Ten square bottles stand in a shallow steel carrier on a robot's deck, and must stay where the dispensing probe expects them. Design what holds them in place. They are 58 mm wide with corners rounded to about 10 mm, and are lifted out by hand.

Datum: the carrier's outer front left corner, at its floor. The carrier is 176 mm wide and 410 mm deep. Its side walls rise 14.5 mm, its front and rear walls 18.5 mm. Deck pins 6 mm thick come up 10.5 mm through the floor, in columns 14, 88 and 162 mm from the left; no bottle may stand on one. The probe reaches no farther back than 342 mm.

Solvent drips are normal, and the carrier gets rinsed. Forty sets a year.

The bottles already stand on the carrier's floor, so they only need holding sideways. A flat plate on top of the side walls does that, 14.5 mm above the floor and clear of the pins. It is 1.5 mm stainless 304, laser-cut and without a bend.

Each opening is 60 mm square with 10 mm corners, which gives 1 mm of play all round. The columns are centred 48 and 121 mm from the left, so the bottles stand between the pins; at the end of its play, a bottle in the right column just touches one.

Five rows spread over the whole depth would put the last one out of reach. At 73 mm pitch the rearmost centres are at 340 mm, 2 mm inside the probe's limit, and 13 mm of metal stays between openings. The plate is 398 mm long, which leaves 4.5 mm to each end wall for rinsing water to get out.

CAD program (build123d, mm):

```python
"""Bottle nest. It is welded on the side walls of the small bottles' carrier.

The origin is the middle of the carrier's outer front edge, on the underside of its floor:
88 mm to the right of the datum, and 1.5 mm below the face on which the bottles stand.
"""

from itertools import product as combinations
from build123d import *

RIGHT = (1, 0, 0)
BACK = (0, 1, 0)
UP = (0, 0, 1)


def grid(x, y, z):
    """All points from the given coordinates, each a number or several."""
    return list(combinations(*[v if isinstance(v, (list, tuple)) else (v,) for v in (x, y, z)]))


def row(first, pitch, count):
    return [first + pitch * k for k in range(count)]


BONDED_SEAL = (4.9, 8.6, 1)
BASE_Z = (26, 114)
SHEET = 1.5
DECK_T = 3
DECK_SPACER = 10
DECK_GAP = DECK_SPACER + BONDED_SEAL[2]  # the deck stands on spacers, each on a sealing ring
DECK_Z = BASE_Z[1] + SHEET + DECK_GAP + DECK_T
CARRIERS = {
    "Left carrier": ((-590, -477), (14, 440), 32, 16, 12, 0),
    "Rack carrier": ((-473, -351), (26, 437), 95, 97, 22, 12),
    "Large bottle carrier": ((-102, 6), (30, 342), 14, 60, 12, 0),
    "Spare carrier": ((9, 109), (30, 440), 38, 92, 12, 14),
    "Small bottle carrier": ((120, 296), (30, 440), 20, 20, 16, 0),
    "Dark carrier": ((299, 386), (18, 440), 55, 32, 30, 0),
    "Right carrier": ((392, 588), (30, 440), 52, 12, 12, 16),
}
CARRIER_FLOOR = DECK_Z + SHEET
SMALL_BOTTLE = (58, 82, 50, 109)
SMALL_BOTTLES = grid((168, 241), row(78, 73, 5), CARRIER_FLOOR)  # closed up, so that the probe reaches the rearmost pair
NEST_PLAY = 2  # each stands in an opening of a plate on its carrier
AXIS_WAY = {"x": Vector(RIGHT), "y": Vector(BACK), "z": Vector(UP)}


def across(axis, at):
    """The sketch plane square to an axis: its coordinates are y, z for "x"; x, z for "y"; x, y for "z"."""
    return {"x": Plane.YZ.offset(at), "y": Plane.XZ.offset(-at), "z": Plane.XY.offset(at)}[axis]


def stretch(sketch, axis, span, mode):
    add([Solid.extrude(face, AXIS_WAY[axis] * (span[1] - span[0])) for face in sketch.faces()], mode=mode)


def rounded(axis, span, middles, size, radius, mode=Mode.ADD):
    """Rounded rectangles or slots, extruded along an axis."""
    with BuildSketch(across(axis, span[0])) as outline:
        with Locations(*middles):
            if 2 * radius < min(size):
                RectangleRounded(*size, radius)
            else:
                SlotOverall(max(size), min(size), rotation=90 * (size[1] > size[0]))
    stretch(outline.sketch, axis, span, mode)


def carrier_at(name):
    xs, ys = CARRIERS[name][:2]
    return Vector(sum(xs) / 2, ys[0], DECK_Z)


xs, (front, back), _, _, side_h, _ = CARRIERS["Small bottle carrier"]
zs, side = (DECK_Z + side_h, DECK_Z + side_h + SHEET), SMALL_BOTTLE[0] + NEST_PLAY
with BuildPart() as plate, Locations(-carrier_at("Small bottle carrier")):
    rounded("z", zs, [(sum(xs) / 2, (front + back) / 2)], (xs[1] - xs[0], back - front - 8 * SHEET), 2)
    rounded("z", zs, [p[:2] for p in SMALL_BOTTLES], (side, side), side / 6, Mode.SUBTRACT)

result = plate.part
```
